The closing flap of a corset, worn with a walking exoskeleton, is trimmed with slanting bands, and this is the lowest one. On the flap's leather, x runs from the flap's free end and y up from the hip axis. The leather's corners are (12, 164), (82, 204), (138, 106), (138, -2) and (107, -2), and a 7 mm binding covers its edge all round. Two bands above, 40 mm wide, slope at 30° and are centred on (62, 157) and (82, 122). The new band should match their slope, sit near (116, 52) and stay off the binding. It carries no load, but bends with the flap and is washed with the corset. Fifty a year are enough.

With no load to carry, the band only has to look right, bend and survive washing. I cut it from 1.5 mm webbing, which is flexible and can be sewn straight onto the leather. Raw ends would fray in the wash, so the webbing is polyester and every cut is made with a hot knife, which melts the edge shut.

It slopes at 30° with the bands above. The flap is narrow down here, so I make it 24 mm long and 38 mm wide, centred on (116, 52). That leaves about 38 mm of leather between it and the next band.

One corner would still run to x = 136, over the binding, which begins at x = 131. I cut that corner off along the binding's edge, so the two meet without overlapping and the needle never has to go through both. The other corners are rounded to 1 mm.

The part in FreeCAD (millimetres):

```python
"""Lower band. It is drawn flat in the flap's x and y, then set in its place on the worn corset: there the origin lies on the hip axis, midway between the hips, with X to the wearer's left, Y to the back and Z up."""

import FreeCAD as App
import Part
from FreeCAD import Vector

STRAP_T = 2
WEBBING_T = 1.5
TAPE_W = 7
CORSET_T = 5
CORSET_X = 192
CORSET_SIDES = [(-32, -4), (-CORSET_X, 12)]
Z = Vector(0, 0, 1)
FAR = 3000

FLAP_BAND = ((116, 52), 24, 38)
FLAP_SLANT = 30
FLAP_FACING_X = 138  # the straight edge of the flap's facing


def flap_plane():
    """The flap's outer face: X along the flap, Y up and Z into the corset."""
    start, end = [Vector(*p, 0) for p in CORSET_SIDES]
    way = (end - start).normalize()
    normal = way.cross(Z)
    return App.Placement(start - normal * CORSET_T, App.Rotation(way, Z, normal, "XYZ"))


def flap_band():
    middle, length, width = FLAP_BAND
    band = Part.makeBox(length, width, WEBBING_T, Vector(-length / 2, -width / 2, -STRAP_T - WEBBING_T))
    corners = [e for e in band.Edges if abs(e.BoundBox.ZLength - WEBBING_T) < 1e-3]
    band = band.makeFillet(1, corners)
    slant = App.Placement(Vector(*middle, 0), App.Rotation(Z, FLAP_SLANT))
    band = band.transformed(slant.toMatrix())
    # the band stops short of the facing's edge by the width of the tape
    return band.cut(Part.makeBox(FAR, FAR, FAR, Vector(FLAP_FACING_X - TAPE_W, -FAR / 2, -FAR / 2)))


def make_lower_band():
    return flap_band().transformed(flap_plane().toMatrix())


result = make_lower_band()
Part.show(result)
```
